Design the shaft that a fitter turns by half a revolution to drive a plug-in contact carriage. All distances are outward from the outer face of a 2.5 mm steel wall.

- The wall has an 8.35 mm hole for the inner end.
- A crank plate, 6 mm thick, sits from 0.25 to 6.25 and must turn with the shaft without slip.
- A fixed 1.5 mm cover, from 8 to 9.5, has a 14.35 mm bearing hole. The shaft goes in through it from outside and must then stay in.
- Outside the cover come a wave washer in a 0.9 mm gap and a 1.5 mm position pointer, which also turns with the shaft.
- The fitter uses a 3/4 in (19 mm) spanner.

Normal torque is about 6 N m, but someone may lean on the end stop with 200 N at 195 mm, which is 39 N m. Dry indoor use; 1,500 a year.

Hexagon bar of 19 mm already has the spanner's flats, so the shaft is sawn from C45 bar, turned at both ends, milled and zinc plated. The head stays 10 mm high.

Below it a 14 mm journal, 3.9 mm long, takes pointer, washer and cover. A groove of 12 mm diameter and 1.35 mm width follows, for a clip behind the cover. Next is an 11 mm square for the crank; its corners are rounded to 14 mm, or it would not pass the cover's hole. An 8 mm spigot enters the wall by 2.1 mm and steadies the inner end.

One flat, 5.5 mm from the axis, runs on from the square through the journal, so the pointer needs only a D-shaped hole and cannot go on wrongly.

The square is the weakest section: 4.8 x 39,000 / 11³ = 141 MPa in shear, which C45 carries.

The part in OpenSCAD (millimetres):

```openscad
// Assist shaft.
// z = 0 is the underside of the head, 11.9 mm outward from the wall's outer face; z points outward.

$fn = 96;

HEX_AF = 19;
HEX_HIGH = 10;
SHAFT_D = 14;
SHAFT_LONG = 14;
SQUARE = 11;
SQUARE_END = 11.6;
SPIGOT_D = 8;
CLIP_AT = 3.9;
CLIP_D = 12;
CLIP_WIDE = 1.35;
SPIGOT_CHAMFER = 0.3;


// A circle with a flat in line with one side of the square.
module flatted(d) {
    intersection() {
        circle(d = d);
        translate([-SQUARE / 2, -d]) square(2 * d);
    }
}


// A hexagon with its upper corners chamfered.
module head(flats, high) {
    intersection() {
        linear_extrude(high) circle(d = flats / cos(30), $fn = 6);
        rotate_extrude()
            polygon([
                [0, 0],
                [0.6 * flats, 0],
                [0.6 * flats, high - 0.07 * flats],
                [0.48 * flats, high],
                [0, high]
            ]);
    }
}


union() {
    // Square with its corners rounded to the shaft diameter
    translate([0, 0, -SQUARE_END])
        linear_extrude(SQUARE_END - CLIP_AT - CLIP_WIDE)
            intersection() {
                square(SQUARE, center = true);
                circle(d = SHAFT_D);
            }

    // Clip groove
    translate([0, 0, -CLIP_AT - CLIP_WIDE])
        linear_extrude(CLIP_AT + CLIP_WIDE) flatted(CLIP_D);

    translate([0, 0, -CLIP_AT])
        linear_extrude(CLIP_AT) flatted(SHAFT_D);

    // Spigot with a chamfered end
    rotate_extrude()
        polygon([
            [0, -SHAFT_LONG],
            [SPIGOT_D / 2 - SPIGOT_CHAMFER, -SHAFT_LONG],
            [SPIGOT_D / 2, -SHAFT_LONG + SPIGOT_CHAMFER],
            [SPIGOT_D / 2, HEX_HIGH / 2],
            [0, HEX_HIGH / 2]
        ]);

    head(HEX_AF, HEX_HIGH);
}
```
